- Works a limit switch at the end of a slide's travel on a welding manipulator.
- Sits on the flat outside of a steel tube, with a wall of 5 mm on the boom and 6 mm on the column. Inside the column a guided weight passes close to the wall, so nothing may stand out there.
- Switch: its bush ends 14 mm off the tube's face. A plunger with an 8 mm roller, 4 mm wide, stands out 8 mm from the bush and may be pressed in 6 mm.
- Its contacts open at 1 and 3.5 mm; both must stay open at the end of travel and through 20 mm of overrun.
- Speed: up to 37 mm/s, the roller coming from one side.
- Dust and spatter.
- 160 a year.

The roller's tip lies 14 - 8 = 6 mm off the tube. A striker 10 mm high presses it in 4 mm: past the second contact at 3.5 mm, and 2 mm short of the plunger's end.

The ramps rise at 30 degrees, so the roller climbs its 4 mm within about 8 mm of travel without a hard side push. Between them a flat of 63 mm keeps the switch pressed through the overrun. Both ends have a ramp, so the piece can't be fitted the wrong way round.

It is sawn from 25 x 10 mm S235 flat bar. The 25 mm width forgives a roller that runs off the middle. Two countersunk M5 screws, 26 mm apart, let the roller pass over them. At 16 mm long they go through 10 mm of striker and end flush with the column's 6 mm wall. Zinc plating protects the surface on which the roller runs, where paint would wear off.

The part in CadQuery (millimetres):

```python
"""Striker."""

import math
import cadquery as cq


def both(half, about=0):
    return (about - half, about + half)


CLEAR = {3: 3.2, 4: 4.5, 5: 5.5, 6: 6.6, 8: 9, 10: 11, 12: 13.5, 16: 17.5, 20: 22}
SUNK_HEAD = 2.24  # ISO 10642, times the thread's diameter
STRIKER_L, STRIKER_W, STRIKER_T, STRIKER_RAMP, STRIKER_HOLES = 80, 25, 10, 30, both(13)  # their screws end flush inside the column


def make_striker():
    run = STRIKER_T / 2 / math.tan(math.radians(STRIKER_RAMP))
    return (
        cq.Workplane("XZ")
        .polyline([(-STRIKER_L / 2 - run, 0), (STRIKER_L / 2 + run, 0), (STRIKER_L / 2 - run, STRIKER_T), (run - STRIKER_L / 2, STRIKER_T)])
        .close()
        .extrude(STRIKER_W / 2, both=True)
        .faces(">Z")
        .workplane(origin=(0, 0, STRIKER_T))
        .pushPoints([(x, 0) for x in STRIKER_HOLES])
        .cskHole(CLEAR[5], 5 * SUNK_HEAD, 90)
    )


result = make_striker()
```
